Under each arm of a spraying drone runs an 8 mm hose, which has to be held with its axis 40 mm below the axis of the 40 mm anodised arm tube. The holder must keep its place under rotor vibration and when a 54 mm locking sleeve is slid against it by hand, must not mark the tube, and can be passed over the tube's open end at assembly. With two to an arm, 4,800 a year are needed, for use in sun, spray and dust.

A holder that grips without scratching suggests an elastic loop, so the clip is moulded in TPU. One closed band, 1.6 mm thick and 6 mm wide, goes round the tube, down a neck and round the hose.

The large ring is 39 mm inside, so it already grips a 40 mm tube. The neck's two walls stand 2 mm apart. An M3 screw through a 3.4 mm hole, 28 mm below the tube's axis, draws them together and tightens the ring. The neck shutting is the natural stop, which keeps the plastic from being overstretched. The small ring is 8.4 mm inside for the hose.

The mould parts through the middle of the width, with 1° of draft each way. A side pin forms the screw's hole, so no drilling follows.

The model, in CadQuery:

```python
"""Hose clip. A springy loop: a screw across its neck draws the large ring onto the arm; the small one carries the hose. x points up."""

import math

import cadquery as cq

CLEAR = {3: 3.4, 4: 4.5, 5: 5.5}
TUBE_D = 40
CLIP_W = 6
CLIP_WALL = 1.6
CLIP_GRIP = 1
CLIP_NECK = 2
HOSE_Z = -40
CLIP_SCREW_Z = -28
HOSE_D = 8
DRAFT = CLIP_W / 2 * math.tan(math.radians(1))


def outline(plane, grow):
    ring = (TUBE_D - CLIP_GRIP) / 2 + grow
    hose = HOSE_D / 2 + 0.2 + grow
    neck = CLIP_NECK / 2 + grow
    ring_x = -math.sqrt(ring**2 - neck**2)
    hose_x = HOSE_Z + math.sqrt(hose**2 - neck**2)
    return (
        plane.moveTo(ring_x, -neck)
        .threePointArc((ring, 0), (ring_x, neck))
        .lineTo(hose_x, neck)
        .threePointArc((HOSE_Z - hose, 0), (hose_x, -neck))
        .close()
    )


def drafted(grow, end_grow, height):
    start = outline(cq.Workplane("XY"), grow)
    return outline(start.workplane(offset=height), end_grow).loft()


body = (
    outline(cq.Workplane("XY"), CLIP_WALL)
    .extrude(CLIP_W / 2, taper=1)
    .union(drafted(CLIP_WALL, CLIP_WALL - DRAFT, -CLIP_W / 2))
)
screw = (
    cq.Workplane("XZ")
    .center(CLIP_SCREW_Z, 0)
    .circle(CLEAR[3] / 2)
    .extrude(CLIP_W, both=True)
)

result = (
    body.cut(drafted(0, DRAFT, CLIP_W / 2))
    .cut(drafted(0, DRAFT, -CLIP_W / 2))
    .cut(screw)
)
```
